Step height on a stepper is set by a steel bar that a screw moves along the base. This part leads the bar. Datum: the axis of the upright socket, and the top face of the base's spine.

- The socket is 65 mm in diameter and stands on the spine, which is 60 mm wide.
- The bar is 20 mm wide. Its underside runs 3 mm and its top 33 mm above the spine, and its edges are chamfered by 0.5 mm. It stays under 20.9 mm wide as far back as 105 mm behind the datum.
- The bar moves 9 mm. A 4 mm pin in its left side, centred 17.5 mm above the spine and, at mid travel, 89.5 mm behind the datum, must end that movement both ways. The pin stands 2.5 mm out of the bar.
- The bar is pushed forward with 3.2 kN, 13 mm above its screw, which lifts its rear end.
- Dry indoor use. Yearly need: 20,000.

The rear of the bar wants to rise, so the guide needs a roof as well as sides. A closed rectangular tube gives all of these in one sawn piece: 25 wide, 35 high, with a 2 mm wall, in S235. Inside it is 21 mm wide, which leaves the bar 0.5 mm a side. Its ceiling is 33 mm above the spine, where the bar's top runs, and 1 mm of play is left below.

The lifting couple is 3.2 kN x 13 mm = 42 N m. Over about 65 mm of engagement that is some 640 N on the roof's rear edge.

The tube is 72 mm long and starts at the socket's rear face, so it ends where the bar is still narrow enough to enter. One 13 mm hole in the left wall, 57 mm from the socket end, holds the 4 mm pin and allows exactly 9 mm of movement. That saves a separate stop. The tube is welded to the spine and coated with it.

The model, in FreeCAD:

```python
"""Guide. z runs backwards from the socket's rear face, 32.5 mm behind the datum;
y runs up from the tube's middle, 17.5 mm above the spine, and -x is the left."""

import FreeCAD as App
import Part
from FreeCAD import Vector

GUIDE_TUBE = 25, 35, 2, 3
SOCKET = (65, 3.5)
ROCKER_X = -140
GUIDE_L = 72
SLIDER_TRAVEL = (-6, 3)
STOP_PIN_X = 52
STOP_PIN_D = 4
GUIDE_HOLES = [((-GUIDE_TUBE[0] / 2, 0, -SOCKET[0] / 2 - ROCKER_X - STOP_PIN_X - sum(SLIDER_TRAVEL) / 2), (1, 0, 0), STOP_PIN_D + SLIDER_TRAVEL[1] - SLIDER_TRAVEL[0], 4)]


def drill(body, holes):
    for mouth, direction, d, depth in holes:
        body = body.cut(Part.makeCylinder(d / 2, depth, Vector(*mouth), Vector(*direction)))
    return body


def rounded_bar(w, h, length, r):
    bar = Part.makeBox(w, h, length, Vector(-w / 2, -h / 2, 0))
    edges = [e for e in bar.Edges if abs(e.tangentAt(e.FirstParameter).z) > 0.99]
    return bar.makeFillet(r, edges)


w, h, wall, r = GUIDE_TUBE
bore = rounded_bar(w - 2 * wall, h - 2 * wall, GUIDE_L, r - wall)
tube = rounded_bar(w, h, GUIDE_L, r).cut(bore)

result = drill(tube, GUIDE_HOLES)
Part.show(result)
```
